The elbow of our robot arm joins two drives whose axes are square to each other, and covers a circuit board. x runs along the elbow axis and y along the forearm.

On the x axis sits a hub, 84 mm in diameter, from x = 20 to 43.8, with eight radial M4 threads at x = 39.2. It brings up to 82 N m. A 68 mm board, cut flat at z = 28, stands on its inner face, out to x = 8, with plugs beyond that a technician must reach. A cover ring of 91.5 mm bore slides over the hub end from x = 33 to 45, and two M2 screws at x = 39.2, each midway between two of the M4 threads, hold it there; a fixed sleeve begins at x = 45.

The forearm drive lies on a line parallel to y at x = -31. Its 66 mm flange seats at y = 130, with eight M3 screws on a 60 mm circle and a 3 mm dowel. Its 54 mm barrel goes 24 mm in, and narrower parts 20 mm more. It turns with up to 19 N m. Customers clip a hose here with an M4 screw. Oil mist; 300 a year.

A hollow elbow with mouths on two crossing axes suits a cored sand casting, in A356 with 3.5 mm walls. Only the hub end, the drive's mouth, the hatch and the holes are machined.

The hub end is a round nose, 91.4 mm outside so that the cover ring slides over it, and ends 0.7 mm short of the fixed sleeve. Its 84 mm H7 bore leaves a 3.7 mm wall. The eight M4 screws are countersunk there and vanish under the ring. At 82 N m each carries 82 / (0.042 × 8) = 244 N.

At the other mouth a thick cast rim takes a 54 mm H7 bore, 12 mm deep, with eight M3 threads and the dowel. The rest of the drive hangs free in the room behind.

For the plugs there is a round hatch, 70 mm at its mouth, with a 69 mm sealing bore against the oil and two screw lugs. A tapped M4 hole in the skin takes the hose clip.

CAD program (FreeCAD, mm):

```python
"""Elbow housing."""

import math
import FreeCAD as App
import Part
from FreeCAD import Vector

FOREARM_X = -31  # the forearm drive's axis
J3_SEAT = 56
J4_SEAT = 130
WALL = 3.5  # castings
PIN_TIGHT = 0.02
LEAD_IN = 0.5
ELBOW_X = 33
SLEEVE_X = 45
ELBOW_ROWS = (
    (ELBOW_X, 46.5, ELBOW_X, -46.5, 46.5), (26, 46.5, 11, -46.5, 46.5), (22, 47, -14, -47, 47), (19, 48.5, -39, -45, 47),
    (17, 50.5, -59, -30, 47), (15.7, 54, -70, -4, 46), (15, 58, -73, 27, 45.5), (14.5, 68, -74, 60, 45),
    (14, 98, -75, 98, 44.5), (13, J4_SEAT, -75, J4_SEAT, 44))
NOSE_D = 91.5
ELBOW_HUB_D = 84

S20_FACE = 29
S14_PCD, S14_SCREWS, S14_THREAD, S14_PIN, S14_BARREL = 60, 8, 3, (3, 8, 4), 54
METRIC = {2: (0.4, 3.8, 1.5), 2.5: (0.45, 4.5, 2), 3: (0.5, 5.5, 2.5), 4: (0.7, 7, 3), 5: (0.8, 8.5, 4), 6: (1, 10, 5),
          8: (1.25, 13, 6), 10: (1.5, 16, 8)}
X, Y, Z = Vector(1, 0, 0), Vector(0, 1, 0), Vector(0, 0, 1)


def frame(origin, z_dir, x_dir):
    return App.Placement(Vector(*origin), App.Rotation(x_dir, z_dir.cross(x_dir), z_dir, "ZXY"))


def shift(x, y, z):
    return App.Placement(Vector(x, y, z), App.Rotation())


def turn(axis, angle):
    return App.Placement(Vector(), App.Rotation(axis, angle))


def placed(shape, at):
    return shape.transformed(at.toMatrix())


def circle_of(pcd, count, on, start=0):
    """Places on a bolt circle."""
    return [on * turn(Z, start + k * 360 / count) * shift(pcd / 2, 0, 0) for k in range(count)]


def radial(d, z, angles, on):
    """Places on a cylinder, facing outward."""
    return [on * turn(Z, a) * shift(d / 2, 0, z) * turn(Y, 90) for a in angles]


def raised(places, by):
    return [at * shift(0, 0, by) for at in places]


def clearance(thread):
    return {2: 2.4, 2.5: 2.9, 3: 3.4, 4: 4.5, 5: 5.5, 6: 6.6, 8: 9, 10: 11}[thread]


def turned(profile):
    """The solid of a turned outline that is given as (diameter, z)."""
    points = [Vector(d / 2, 0, z) for d, z in profile]
    return Part.Face(Part.makePolygon(points + points[:1])).revolve(Vector(), Z, 360)


def rod(d, low, high):
    return Part.makeCylinder(d / 2, high - low, Vector(0, 0, low))


def drill(piece, holes):
    """Cuts sets of holes, each given as (kind, d, depth, places), in the piece."""
    for kind, d, depth, places in holes:
        wall = [(d, 0.5), (d, -depth)]
        if kind == "tap":
            pitch = METRIC[d][0]
            wall += [(d - pitch, -depth), (d - pitch, -depth - 2 * pitch)]
        elif kind == "sink":
            wall = [(2.24 * d + 1, 0.5), (clearance(d), (clearance(d) - 2.24 * d) / 2), (clearance(d), -depth)]
        elif kind == "bore":
            wall = [(d + 4 * LEAD_IN, LEAD_IN), (d, -LEAD_IN), (d, -depth)]
        elif kind == "seal":
            wall = seal_wall(d, 0.5, -depth)
        tool = turned([(0, wall[0][1]), *wall, (0, wall[-1][1])])
        piece = piece.cut([placed(tool, at) for at in places])
    return piece


def eased(rows, count=22):
    """Rows at even steps, on curves that pass through the given ones without overshooting them."""
    steps = [(math.dist(a[:2], b[:2]) + math.dist(a[2:4], b[2:4])) / 2 for a, b in zip(rows, rows[1:])]
    rates = [[(v - u) / h for u, v in zip(a, b)] for a, b, h in zip(rows, rows[1:], steps)]
    between = [[math.copysign(min(abs(p + q) / 2, 2 * abs(p), 2 * abs(q)), p) if p * q > 0 else 0 for p, q in zip(a, b)]
               for a, b in zip(rates, rates[1:])]
    slopes, out = [rates[0], *between, rates[-1]], []
    for i in range(count):
        s, k = i * sum(steps) / (count - 1), 0
        while k < len(steps) - 1 and s > steps[k]:
            s, k = s - steps[k], k + 1
        t, h = s / steps[k], steps[k]
        out.append([(1 + 2 * t) * (1 - t) ** 2 * a + t * (1 - t) ** 2 * h * p + t * t * (3 - 2 * t) * b + t * t * (t - 1) * h * q
                    for a, b, p, q in zip(rows[k], rows[k + 1], slopes[k], slopes[k + 1])])
    return out


def inset(rows, wall):
    """The rows of the room that lies a wall's thickness inside."""
    out = []
    for k, row in enumerate(rows):
        before, after, points = rows[max(k - 1, 0)], rows[min(k + 1, len(rows) - 1)], []
        for i, j in ((0, 2), (2, 0)):
            here = Vector(row[i], row[i + 1], 0)
            inward = (Vector(row[j], row[j + 1], 0) - here).normalize()
            if 0 < k < len(rows) - 1:
                along = Vector(after[i] - before[i], after[i + 1] - before[i + 1], 0).normalize()
                inward = (inward - along * inward.dot(along)).normalize()
            inner = here + inward * wall
            points += [inner.x, inner.y]
        out.append((*points, row[4] - wall))
    return out


def half_oval(x0, y0, x1, y1, height):
    middle, across = Vector((x0 + x1) / 2, (y0 + y1) / 2, 0), Vector((x0 - x1) / 2, (y0 - y1) / 2, 0)
    up, step = Z * height, math.pi / 10
    reach = 3 / (2 + math.cos(step))  # the poles' distance from the middle, for a curve at 1
    rise = reach * math.sin(step) / 3
    poles = [(1, 0), (1, rise), *[(reach * math.cos(k * step), reach * math.sin(k * step)) for k in range(1, 10)], (-1, rise), (-1, 0)]
    curve = Part.BSplineCurve()
    curve.buildFromPolesMultsKnots([middle + across * a + up * b for a, b in poles],
                                   [4] + [1] * 9 + [4], [float(k) for k in range(11)], False, 3)
    return curve.toShape()


def skin(rows, wall=0):
    """The solid through a link's rows. With wall: the room inside."""
    arcs = [half_oval(*row) for row in eased(inset(rows, wall) if wall else rows)]
    upper = Part.makeLoft([Part.Wire([arc]) for arc in arcs], False, False, False, 8).Faces[0]
    ends = [Part.Face(Part.Wire([arc, arc.mirror(Vector(), Z)])) for arc in (arcs[0], arcs[-1])]
    faces = Part.makeCompound([upper, upper.mirror(Vector(), Z), *ends])
    faces.sewShape()
    return Part.makeSolid(faces)


J4_IN = frame((FOREARM_X, J4_SEAT, 0), Y, Z)
J3_OUT = frame((J3_SEAT, 0, 0), Vector(-1, 0, 0), Z)

HATCH_D = 70
HATCH_AT, HATCH_HEIGHT = frame((-22, 18, 29), Z, X + Y), 19
LUG_D = 18
LUG_T = 6
SEAL_D, SEAL_LAND, SEAL_LEAD = 69, 3, 20  # the O-ring's bore, its height, and the angle of the lead-in above it (ISO 3601-2)
SEAL_MOUTH = SEAL_LAND + (HATCH_D - SEAL_D) / 2 / math.tan(math.radians(SEAL_LEAD))


def hatch_rim():
    """The cast neck in which the cover seals, and its two screw lugs."""
    neck = rod(HATCH_D + 2 * WALL, 0, HATCH_HEIGHT).cut(rod(HATCH_D - WALL, 0, HATCH_HEIGHT))
    lug = rod(LUG_D, -LUG_T, HATCH_HEIGHT)
    return [placed(neck, HATCH_AT), *[placed(lug, at) for at in circle_of(HATCH_D, 2, HATCH_AT)]]


def seal_wall(d, top, seat):
    """A hatch's bore from its mouth, which is wider than the free O-ring, over the lead-in down to the seat."""
    return [(d, top), (d, seat + SEAL_MOUTH), (SEAL_D, seat + SEAL_LAND), (SEAL_D, seat)]


def mouth_boss(at, room, bore, depth):
    """The thick rim behind a link's mouth, which runs out into the wall of a room so wide."""
    low = -depth - (room - bore) / 8
    return placed(turned([(0, 1), (room + 10, 1), (room + 10, low - 7), (room + 2, low - 7), (room - 3, low - 2),
                          (room - 8, low), (bore - 10, -depth), (0, -depth)]), at)


ELBOW_PORT = ("tap through", 4, 10, [frame((ELBOW_X - 8, 46.6, 0), Y, Z)])
SLEEVE_FRONT = J3_SEAT - SLEEVE_X
NOSE_END, HUB_END, NOSE_SCREW_Z, NOSE_ANGLES = SLEEVE_FRONT + 0.7, S20_FACE + 7, 16.8, range(0, 360, 45)
BAND_ANGLES = (247.5, 337.5)
ELBOW_MOUTH = J3_OUT * shift(0, 0, NOSE_END) * turn(X, 180)
NOSE_L = J3_SEAT - NOSE_END - ELBOW_X
NOSE_SCREWS = ("sink", 4, 4.5, radial(NOSE_D - 0.6, NOSE_SCREW_Z, NOSE_ANGLES, J3_OUT))  # under the ring
NOSE_PLAY = 0.1
NOSE_THREADS = ("tap through", 2, 4, radial(NOSE_D, NOSE_SCREW_Z, BAND_ANGLES, J3_OUT))
THROAT_D, THROAT_L = 76, 5.5  # behind the hub; it ends short of the wall on which the hatch's O-ring seals
ELBOW_HOLES = [
    ("bore", ELBOW_HUB_D, HUB_END - NOSE_END, [ELBOW_MOUTH]),
    ("pocket", THROAT_D, THROAT_L, raised([ELBOW_MOUTH], NOSE_END - HUB_END)),
    ("bore", S14_BARREL, 14, [J4_IN]),
    ("tap", S14_THREAD, 9, circle_of(S14_PCD, S14_SCREWS, J4_IN, 180 / S14_SCREWS)),
    ("ream", S14_PIN[0] - PIN_TIGHT, S14_PIN[2], circle_of(S14_PCD, 1, J4_IN)),
    ("seal", HATCH_D, HATCH_HEIGHT, raised([HATCH_AT], HATCH_HEIGHT)),
    ("tap through", 3, LUG_T + 1, circle_of(SEAL_D - 10, 2, HATCH_AT))]
ELBOW_JIG_HOLES = [NOSE_SCREWS, NOSE_THREADS, ELBOW_PORT]


def elbow_room():
    return skin(ELBOW_ROWS, WALL).cut([mouth_boss(ELBOW_MOUTH, 86, THROAT_D, HUB_END - NOSE_END + 4),
                                       mouth_boss(J4_IN, 81, S14_BARREL, 11), *hatch_rim()])


housing = skin(ELBOW_ROWS).fuse(placed(rod(NOSE_D - NOSE_PLAY, -NOSE_L, 0), ELBOW_MOUTH))
housing = housing.cut(elbow_room())
housing = drill(housing, ELBOW_HOLES + ELBOW_JIG_HOLES)

result = housing.removeSplitter()
Part.show(result)
```
